A panel in a disinfection robot's tower holds an ozone generator on its front and a control board on its back, under 1 kg in all, and lets the ozone through to an outlet duct. Measured from the middle of the air passage, which is 57 mm across, the duct's four M4 screws lie on a 50 mm square, the generator's four M4 screws on 98 x 110 mm centred 30 mm lower, and the board's four stand-offs on 140 x 120 mm centred 280 mm lower. The panel is screwed to two upright slotted posts, 20 mm wide and 156 mm apart between centres, whose M5 nuts slide to any height; shelf edges stand 96 mm to each side, and other shelves lie 115 mm above and 467 mm below. The yearly need is 200.

Under 1 kg on a panel held at four corners asks for little strength, so the panel can stay a flat sheet with no bends. I choose 3 mm 5052-H32, laser cut and drilled in a jig. Aluminium needs no coating here and takes pressed-in hardware.

The width is 176 mm, flush with the posts' outer faces and 8 mm clear of the shelves on each side. The height is 500 mm, which spans both units and stops 25 mm under the shelf above, so cables can cross there.

The 57 mm air hole leaves about 4.6 mm of metal to each duct screw. Those holes are 4.5 mm clearance, because the screws run on into the generator. The generator's own four holes are 5.4 mm for pressed-in nuts, and the board's are 4.2 mm for pressed-in stand-offs, so each unit is screwed on from its own side, with nobody behind the panel. Four 5.5 mm holes, 20 mm from the ends, meet the posts' nuts.

The part in OpenSCAD (millimetres):

```openscad
// Backplane. y is the height above the floor, and the middle of the air passage lies at x = 0, y = 1080; z = 0 is the front face, which lies on the posts.

$fn = 96;

POST_X = 78;
BACKPLANE_Z = [670, 1170];
BACKPLANE_W = 176;
BACKPLANE_T = 3;
OZONE_Z = 1050;
OZONE_HOLES = [98, 110];
FAN_PITCH = 50;
FAN_BORE = 57;
OZONE_FAN_Z = 1080;
CONTROL_BOARD_Z = 800;
CONTROL_BOARD_HOLES = [140, 120];
CLINCH_4_HOLE = 5.4;  // hole for an M4 self-clinching nut
SIDES = [-1, 1];
eps = 0.1;

BACKPLANE_H = BACKPLANE_Z[1] - BACKPLANE_Z[0];
BACKPLANE_MID = (BACKPLANE_Z[0] + BACKPLANE_Z[1]) / 2;

// Four points at that pitch round a centre.
function grid(pitch, centre = [0, 0]) =
    [for (sx = SIDES, sy = SIDES) centre + [sx * pitch[0] / 2, sy * pitch[1] / 2]];

OZONE_SCREWS = grid(OZONE_HOLES, [0, OZONE_Z]);
BACKPLANE_SCREWS = grid([2 * POST_X, BACKPLANE_H - 40], [0, BACKPLANE_MID]);

module rounded(width, height, radius, z = 0, x = 0) {
    translate([x, z])
        offset(r = radius)
            square([width - 2 * radius, height - 2 * radius], center = true);
}

module holes(d, spots) {
    for (p = spots)
        translate([p[0], p[1], -eps])
            cylinder(d = d, h = BACKPLANE_T + 2 * eps);
}

difference() {
    linear_extrude(BACKPLANE_T)
        rounded(BACKPLANE_W, BACKPLANE_H, 6, BACKPLANE_MID);

    holes(4.5, grid([FAN_PITCH, FAN_PITCH], [0, OZONE_FAN_Z]));
    holes(CLINCH_4_HOLE, OZONE_SCREWS);
    holes(4.2, grid(CONTROL_BOARD_HOLES, [0, CONTROL_BOARD_Z]));
    holes(5.5, BACKPLANE_SCREWS);
    holes(FAN_BORE, [[0, OZONE_FAN_Z]]);
}
```
